- Pressure tube of a hydraulic cylinder that balances a robot's shoulder.
- Datum: the face of the rear eye that the tube stands on; forward is positive.
- The rear eye's face is 84 mm square and has a 62.9 mm spigot, 8 mm long.
- The front block's rear face is at 282 mm. It has an 80 mm recess, 10.5 mm deep, then a 67 mm bore.
- The piston runs in a 63 mm bore. Its rear face comes back to 15.5 mm, and its seal works between 39 and 268 mm, or 282 mm at the arm's hard stop.
- Oil lies ahead of the piston: 110 to 130 bar, 180 bar at most. The space behind must breathe.
- An accumulator above leaves 49 mm from the cylinder's axis.
- Outdoor-grade spray protection.
- 600 a year.

180 bar in a 63 mm bore decides the wall. With an 83 mm outside diameter the hoop stress at the bore is 18 × (41.5² + 31.5²) / (41.5² − 31.5²) = 67 MPa. The oil's end force, 18 MPa on the full bore at most, adds no more than 25 MPa along the tube. Seamless tube in S355 suits this, and the steel welds well to both neighbours. The rear joint rules out a fillet: beside the 83 mm tube, the eye's 84 mm face leaves it only 0.5 mm at the middle of each side. So the tube's rear end has a 5 mm bevel at 45° outside, for a groove weld all round. At 56 kN that weld bears 56,100 / (π × 78 × 5) = 46 MPa.

The outside radius of 41.5 mm also clears the accumulator. The tube is 292 mm long. Its front 10 mm is turned to 79.96 mm and centres in the block's recess before welding.

Welding distorts the tube, so the bore is honed to 63 mm afterwards. A shallow cone over the last 4 mm of the bore leads the piston seal in.

An M5 vent sits 12 mm from the rear end, between the eye's spigot and the piston's rearmost position. It points down, away from the accumulator. A full stroke draws in 0.7 litres of air, and through an open hole any spray and dust would come with it onto the honed bore. So the vent's thread takes a sintered breather filter, whose 8 mm hexagon stays 2 mm clear of the rear weld. The thread is cut after welding and before honing, and the filter goes in last, with threadlocker.

CAD program (FreeCAD, mm):

```python
"""Cylinder barrel. z runs forward from the axis of the rear eye's pin, so the eye's face is at z = 92; +y is up."""

import FreeCAD as App
import Part
from FreeCAD import Vector

PLAY = 0.04

BORE_D = 63
BARREL_OD = 83
EYE_END = 92
BLOCK_X = 374
BARREL_SPIGOT = 80
BARREL_END = BLOCK_X + 10
REAR_BEVEL = 5  # at 45 degrees, for the groove weld to the eye
BARREL = [(BARREL_OD / 2 - REAR_BEVEL, EYE_END), (BARREL_OD / 2, EYE_END + REAR_BEVEL), (BARREL_OD / 2, BLOCK_X), ((BARREL_SPIGOT - PLAY) / 2, BLOCK_X), ((BARREL_SPIGOT - PLAY) / 2, BARREL_END - 1), ((BARREL_SPIGOT - PLAY) / 2 - 1, BARREL_END),
          (BORE_D / 2 + 1.5, BARREL_END), (BORE_D / 2, BARREL_END - 4), (BORE_D / 2, EYE_END + 1), (BORE_D / 2 + 1, EYE_END)]

profile = Part.makePolygon([Vector(r, 0, z) for r, z in BARREL + BARREL[:1]])
barrel = Part.Face(profile).revolve(Vector(0, 0, 0), Vector(0, 0, 1), 360)

# M5, for a breather filter
BARREL_VENT = Part.makeCylinder(5 / 2, 1 + 11 + 0.5, Vector(0, -BARREL_OD / 2 - 1, EYE_END + 12), Vector(0, 1, 0))

result = barrel.cut(BARREL_VENT)
Part.show(result)
```
